This part carries the right drive wheel of a delivery robot and lets it follow the floor. Datum: the wheel's axis, in the unit's mid-plane; x forward, z up, "out" toward the wheel. In mm.
- Pivot pin of 10 at x = 123, z = -12.5. The fork and shims it passes fill the space up to 27 out.
- Swing: 4.5° down, 4° up.
- Bearing housing on the axis: spigot 36, flange seated 30 out, four M4 screws at (±16, ±20).
- A 3 mm plate with the gearmotor, its outward face 27 inboard, is to be joined to this part. Its M4 cap screws at (±26, ±12) are driven from the wheel's side.
- A 35 mm spring stands at x = -30, z = 62, in the mid-plane. An 8 mm bolt hangs through it, with 17 mm buffers above and below.
- Ahead of x = 48 a fixed plate lies at z = 15.5.
- Tyre at 35 out.
- Wheel load up to 300 N; 200 a year.

The spring needs a level seat and the bearing housing an upright one, so one 3 mm S235 sheet, bent once, gives both. The web's top lies at 62 mm. The cheek's outer face lies at 30 mm, which leaves 5 mm to the tyre. The web's inner edge ends at the motor plate's face, ready for a fillet weld, and the two cheeks then make a stiff channel, open below.

The cheek runs forward into an ear for the pin. An ear that ended at x = 120 would stop 3 mm short of the pin's axis, with a mere notch where the hole should be. So the sheet is extruded 140 mm each way, and the ear gets its full outline up to x = 135, 12 mm past the pin's axis. Its top edge is kept low, so that it clears the fixed plate by about 3 mm when the wheel is fully up.

The housing's hole is 36.2 mm. Round it lie four 5.4 mm holes for clinch nuts, as M4 would get only four turns in the sheet, and four of 8.5 mm that let the motor's 7 mm screw heads pass. In the web, a slot of 23 × 10.5 mm gives the hanging bolt room, since the web moves about 5.5 mm each way along it as the arm swings.

The part in FreeCAD (millimetres):

```python
"""Right swing arm."""

import math
import FreeCAD as App
import Part
from FreeCAD import Vector

OMNI_D = 100
WHEEL_D = 125
AXLE_Z = WHEEL_D / 2
SWING_HALF = 30
SWING_T = 3
SWING_WEB = 62
WELD_LAND = 5
PIVOT_X = 123
PIVOT_UP = OMNI_D / 2 - AXLE_Z
PIN_D = 10
CHEEK_X, CHEEK_BOTTOM, EAR_ROOT, EAR_R = (-58, 40), -27, 7, 12
MOTOR_HOLES = (52, 24)
HOUSING_D = 36
HOUSING_HOLES = (40, 32)
SPRING_X = -30
GUIDE_SLOT = (23, 10.5)
CLINCH_NUT_D = 5.4
SIDES = (1, -1)


def four(x, y):
    return [(a * x, b * y) for a in SIDES for b in SIDES]


def rounded_face(corners):
    """A flat face from its corners, each a point and a radius; radius 0 leaves the corner sharp."""
    arcs, ends = [], []
    for i, (point, radius) in enumerate(corners):
        if not radius:
            arcs.append(None)
            ends.append((point, point))
            continue
        a = (corners[i - 1][0] - point).normalize()
        b = (corners[(i + 1) % len(corners)][0] - point).normalize()
        half = a.getAngle(b) / 2
        reach = radius / math.tan(half)
        start, end = point + a * reach, point + b * reach
        middle = point + (a + b).normalize() * (radius / math.sin(half) - radius)
        arcs.append(Part.Arc(start, middle, end).toShape())
        ends.append((start, end))
    edges = []
    for i, arc in enumerate(arcs):
        if arc:
            edges.append(arc)
        edges.append(Part.LineSegment(ends[i][1], ends[(i + 1) % len(ends)][0]).toShape())
    return Part.Face(Part.Wire(edges))


def motor_screws():
    return four(MOTOR_HOLES[0] / 2, MOTOR_HOLES[1] / 2)


def cheek(*holes):
    """About the wheel's axis; its ear reaches under the bottom plate. holes: places and diameter."""
    (back, front), top, tip = CHEEK_X, SWING_WEB + WELD_LAND, PIVOT_X + EAR_R
    y, depth = -2 * SWING_HALF, 4 * SWING_HALF
    points = [(back, top), (back, 20), (-32, CHEEK_BOTTOM), (tip, CHEEK_BOTTOM), (tip, PIVOT_UP + EAR_R), (front, EAR_ROOT), (front, top)]
    face = rounded_face([(Vector(x, y, z), 10 if z < SWING_WEB else 0) for x, z in points])
    body = face.extrude(Vector(0, depth, 0))
    drills = [
        Part.makeCylinder(d / 2, depth, Vector(x, y, z), Vector(0, 1, 0))
        for places, d in (*holes, ([(PIVOT_X, PIVOT_UP)], PIN_D))
        for x, z in places
    ]
    return body.cut(drills)


def guide_slot():
    length, width = GUIDE_SLOT
    r, z = width / 2, SWING_WEB - 2 * SWING_T
    x1, x2 = SPRING_X - length / 2 + r, SPRING_X + length / 2 - r
    wire = Part.Wire([
        Part.LineSegment(Vector(x1, -r, z), Vector(x2, -r, z)).toShape(),
        Part.Arc(Vector(x2, -r, z), Vector(x2 + r, 0, z), Vector(x2, r, z)).toShape(),
        Part.LineSegment(Vector(x2, r, z), Vector(x1, r, z)).toShape(),
        Part.Arc(Vector(x1, r, z), Vector(x1 - r, 0, z), Vector(x1, -r, z)).toShape(),
    ])
    return Part.Face(wire).extrude(Vector(0, 0, 3 * SWING_T))


def make_left_swing_arm():
    """Web and outer cheek, which carries the bearing housing; with the motor cheek they make a channel, open below."""
    holes = ([(0, 0)], HOUSING_D + 0.2), (motor_screws(), 8.5), ([(x, z) for z, x in housing_screws()], CLINCH_NUT_D)
    inner_y, inner_z = SWING_HALF - SWING_T, SWING_WEB - SWING_T
    # the sheet is bent with an inside radius of one thickness
    section = rounded_face([
        (Vector(-140, SWING_T - SWING_HALF, SWING_WEB), 0),
        (Vector(-140, SWING_HALF, SWING_WEB), 2 * SWING_T),
        (Vector(-140, SWING_HALF, -40), 0),
        (Vector(-140, inner_y, -40), 0),
        (Vector(-140, inner_y, inner_z), SWING_T),
        (Vector(-140, SWING_T - SWING_HALF, inner_z), 0),
    ])
    sheet = section.extrude(Vector(280, 0, 0))  # reaches past the ear's tip
    arm = sheet.common(cheek(*holes))
    return arm.cut(guide_slot()).removeSplitter()  # the spring guide passes here


def housing_screws():
    return four(HOUSING_HOLES[0] / 2, HOUSING_HOLES[1] / 2)


result = make_left_swing_arm().mirror(Vector(0, 0, 0), Vector(0, 1, 0))
Part.show(result)
```
